The last joint of a robot arm ends in this part, which offers a standard tool face: ISO 9409-1-50-4-M6, 34 mm from the joint's seam. From that seam, the joint's output is a 58 mm disc whose front face lies at 9 mm. It has six radial M4 threads at 5 mm and a 4 mm pin, 25.5 mm off centre, standing out 3.5 mm. The threads lie 45°, 90° and 135° to either side of the pin. The heads of the eight M3 output screws, 5.5 mm wide and 22 mm off centre, stand 3 mm out of the disc's face. Inside goes a round board of 49 mm on three M2.5 screws, 19 mm off centre. Its eight lamps, about 21 mm off centre at 23 mm, must light a frosted ring of 72.2 mm bore that covers 0.5 to 14 mm and is held by one M3 screw. An M8 socket leaves sideways at 19 mm. Gripper and payload bring about 6 N m, and the joint up to 34 N m of twist. 120 a year.

The tool has to run true to the joint, so the 58 mm pilot and the 31.5 mm ISO recess are bored in one chucking. The part is turned from 6061-T6 with a 72 mm outside.

Six radial M4 screws clamp the skirt on the joint's disc. At 2.5 kN each, friction gives 6 × 2.5 × 0.15 = 2.2 kN, against 34 / 0.029 = 1.2 kN needed at the disc's rim. The pin only sets the angle. Flat wells 4.3 mm deep sink the screw heads, so the light ring slides over them and uncovers them for service.

The tool wall is 8 mm thick, which gives the M6 screws more than their own diameter of thread. The board hangs behind it in a 50 mm bore. Eight 6 mm holes slant at 45° from the lamps to the ring, each started on a spot face so that the drill doesn't wander.

The model, in build123d:

```python
"""Tool flange."""

import math
from dataclasses import dataclass
from build123d import *

PILOT = 0.06
LEAD_IN = 0.5
SEAM = 0.5  # between links that turn, and between covers
CLEAR = {2: 2.4, 2.5: 2.9, 3: 3.4, 4: 4.5, 6: 6.6, 8: 9, 12: 13.5}
PITCH = {2: 0.4, 2.5: 0.45, 3: 0.5, 4: 0.7, 6: 1, 8: 1.25}
KEY_D = 4
KEYWAY_H = 4.5
PLATE_T, SPIGOT_H, HOUSING_FLANGE_T = 3, 1.5, 3
SPIGOT_GAP = 0.5  # beyond each spigot of the bearing plate, so that only its flange seats
SPRING_ROOM = 1.5
ORING_SEAT = 0.8
FLANGE_T = 9
TUBE_WALL = 0.75
RADIAL_Z = 5
WELL_W = 12.4
WELL_DEPTH = 4.3
WELL_R = 2.5
BRAKE_FOOT = 3.5
POST_H = 11
SENSOR_H = 0.9
AIR_GAP = 0.5
BAND_STEP = 2.3


@dataclass(frozen=True)
class Core:
    """What the joint's hollow shaft decides."""
    name: str
    shaft: str
    bearing: str
    journal: float
    bearing_d: float
    bearing_w: float
    inner_ring_d: float
    seal_d: float
    seal_w: float
    rotor_seat: float
    end_seat: float
    shaft_bore: float
    tube_bore: float
    tube_bearing: str
    tube_journal: float
    gear_len: float
    stator_len: float
    brake_nm: float
    lead_r: float
    preload: float  # N; more than the wave generator's thrust at peak torque

    plate_z = property(lambda c: -c.gear_len - PLATE_T)
    seat_z = property(lambda c: c.plate_z - HOUSING_FLANGE_T)
    stator_top = property(lambda c: c.plate_z - SPIGOT_H - SPIGOT_GAP)
    stator_end = property(lambda c: c.stator_top - c.stator_len)
    floor_z = property(lambda c: c.stator_end - 1)
    back_z = property(lambda c: c.floor_z - c.bearing_w - SPRING_ROOM - 1)
    board_z = property(lambda c: c.back_z - BRAKE_FOOT - POST_H)
    track_z = property(lambda c: c.board_z + SENSOR_H + AIR_GAP)
    nose_seal_d = property(lambda c: c.end_seat + 6)
    seal_top = property(lambda c: ORING_SEAT + c.seal_w)
    tube_d = property(lambda c: c.tube_bore + 2 * TUBE_WALL)
    tube_bearing_d = property(lambda c: c.tube_journal + 6)


@dataclass(frozen=True)
class Size:
    name: str
    core: Core
    ring_d: float  # the links at the seam
    gear: int  # hat-type strain wave unit of this size, with its standard bolt circles
    gear_d: float
    output_d: float
    spline_d: float
    fix_pcd: float
    fix_count: int
    output_pcd: float
    output_count: int
    oring: float  # bore of the O-ring under the fixed ring
    output_oring: float
    stator_d: float
    stator_bore: float
    motor_nm: float
    amps: float
    gear_nm: float  # the mean load that the reducer bears
    rated: float
    peak: float
    speed: float

    body_d = property(lambda s: s.fix_pcd - 6)  # housing and output flange pass inside the screw heads
    pitch = property(lambda s: 360 / s.output_count)
    step_d = property(lambda s: s.ring_d - 2 * BAND_STEP)


SLIM = Core("Slim", "Slim", "6803", journal=17, bearing_d=26, bearing_w=5, inner_ring_d=19.9, seal_d=23, seal_w=3, rotor_seat=19.5, end_seat=16,
            shaft_bore=14, tube_bore=12, tube_bearing="6702", tube_journal=15, gear_len=20, stator_len=14, brake_nm=0.3, lead_r=21, preload=100)
SMALL = Size("Small", SLIM, ring_d=78, gear=14, gear_d=70, output_d=50, spline_d=35, fix_pcd=64, fix_count=8, output_pcd=44, output_count=8,
             oring=53, output_oring=37, stator_d=50, stator_bore=30, motor_nm=0.36, amps=2.3, gear_nm=13.5, rated=9.6, peak=34, speed=180)
TOOL_D, TOOL_Z, TOOL_FACE_T = 72, 34, 8
ISO_PCD, ISO_RECESS, ISO_PIN, ISO_PIN_DEPTH = 50, 31.5, 6, 5
LIGHT_SCREW_ANGLE = 270  # in the side, at the pin's angle
LIGHT_Z, LIGHT_HOLE_D, LIGHT_HOLE_LEN, LIGHT_SLANT, LIGHT_ANGLES = 8, 6, 16.5, 45, [22.5 + 45 * k for k in range(8)]
LIGHT_SPOT_D, LIGHT_SPOT_DEPTH = 8, 3.5  # each slanted hole starts on a spot face under the light ring
TOOL_BOARD_R = 19
TOOL_BOARD_ANGLES = (0, 135, 225)
TOOL_SOCKET_Z, TOOL_SOCKET_ANGLE = 19, 90


def chamfered(outline):
    """The corners of an outline; a third number at a corner is its chamfer."""
    points = []
    for before, (r, z, *size), after in zip(outline[-1:] + outline[:-1], outline, outline[1:] + outline[:1]):
        corner = Vector(r, z)
        cuts = [corner + (Vector(*other[:2]) - corner).normalized() * size[0] for other in (before, after)] if size else [corner]
        points += [(round(p.X, 6), round(p.Y, 6)) for p in cuts]
    return list(dict.fromkeys(points))


def turned(outline, on=Plane.XY):
    """An outline of (radius, z), revolved about the plane's normal."""
    with BuildPart() as part:
        with BuildSketch(Plane(on.origin, on.x_dir, -on.y_dir)):
            Polygon(*chamfered(outline), align=None)
        revolve(axis=Axis(on.origin, on.z_dir))
    return part.part


def rod(d, z0, z1, on=Plane.XY):
    return Solid.make_cylinder(d / 2, z1 - z0, on.offset(z0))


def cut(*solids):
    add(list(solids), mode=Mode.SUBTRACT)


def drilled(d, depth):
    """A hole down from each current location."""
    cut(rod(d, -depth, 0))


def tapped(d, depth):
    """A blind thread, with the tap drill three pitches deeper."""
    drilled(d, depth)
    drilled(d - PITCH[d], depth + 3 * PITCH[d])


def polar(radius, angles):
    return [(radius * math.cos(math.radians(a)), radius * math.sin(math.radians(a))) for a in angles]


def bolt_circle(pcd, count, start=0.5):
    return polar(pcd / 2, [(k + start) * 360 / count for k in range(count)])


def spots(points, z, on=Plane.XY, under=False):
    """Places on a face at height z; under: on a face that looks down."""
    return [on.location * Pos(x, y, z) * Rot(180 * under, 0, 0) for x, y in points]


def radial(d, z, angles):
    return [Rot(0, 0, a) * Pos(d / 2, 0, z) * Rot(0, 90, 0) for a in angles]


def key_radius(size):
    return size.output_d / 2 + 0.5


def keyway(size):
    """In a link's shoulder, for the pin of the roll joint's flange."""
    with BuildPart() as slot:
        with BuildSketch(Plane.XY.offset(FLANGE_T)), Locations((0, 2 - key_radius(size))):
            SlotCenterToCenter(4, KEY_D + PILOT, rotation=90)
        extrude(amount=KEYWAY_H)
    return slot.part


def radial_angles(size, start):
    """Between the output screws; every fourth gap is left to the pins."""
    return [start + k * size.pitch for k in range(size.output_count) if k % 4]


def radial_holes(size, d, start=0):
    return radial(d, RADIAL_Z, radial_angles(size, start))


def head_wells(size, d):
    """A flat seat for each radial screw, in a skirt of this diameter."""
    with BuildPart() as wells:
        with BuildSketch(), Locations([Rot(0, 0, a) * Pos(d / 2, 0) for a in radial_angles(size, -90)]):
            RectangleRounded(2 * WELL_DEPTH, WELL_W, WELL_R)
        extrude(amount=FLANGE_T)
    return wells.part


def tool_outline():
    bore, floor = SMALL.body_d / 2, TOOL_Z - TOOL_FACE_T
    return [(bore, SEAM, LEAD_IN), (TOOL_D / 2, SEAM, 0.3), (TOOL_D / 2, TOOL_Z, 1), (ISO_RECESS / 2, TOOL_Z, LEAD_IN), (ISO_RECESS / 2, floor),
            (SMALL.output_d / 2, floor), (SMALL.output_d / 2, FLANGE_T), (bore, FLANGE_T)]


def light_holes():
    """On their spot faces; each looks at one of the tool board's LEDs."""
    return [at * Rot(0, LIGHT_SLANT, 0) * Pos(0, 0, -LIGHT_SPOT_DEPTH) for at in radial(TOOL_D, LIGHT_Z, LIGHT_ANGLES)]


def light_screw(d):
    return radial(d, RADIAL_Z, [LIGHT_SCREW_ANGLE])


with BuildPart() as flange:
    add(turned(tool_outline()))
    with Locations(spots(bolt_circle(ISO_PCD, 4), TOOL_Z)):
        tapped(6, TOOL_FACE_T)
    with Locations((ISO_PCD / 2, 0, TOOL_Z)):
        drilled(ISO_PIN, ISO_PIN_DEPTH + 1)
        drilled(ISO_PIN - 0.2, ISO_PIN_DEPTH + 1.6)
    with Locations(spots(polar(TOOL_BOARD_R, TOOL_BOARD_ANGLES), TOOL_Z - TOOL_FACE_T, under=True)):
        drilled(2.5, TOOL_FACE_T)
    with Locations(radial_holes(SMALL, TOOL_D, -90)):
        drilled(CLEAR[4], 8)
    cut(keyway(SMALL), head_wells(SMALL, TOOL_D))
    with Locations(light_holes()):
        cut(rod(LIGHT_SPOT_D, 0, LIGHT_SPOT_D))
        drilled(LIGHT_HOLE_D, LIGHT_HOLE_LEN)
    with Locations(light_screw(TOOL_D)):
        drilled(3, 8)
    with Locations(radial(TOOL_D, TOOL_SOCKET_Z, [TOOL_SOCKET_ANGLE])):
        drilled(8, 12)

result = flange.part
```
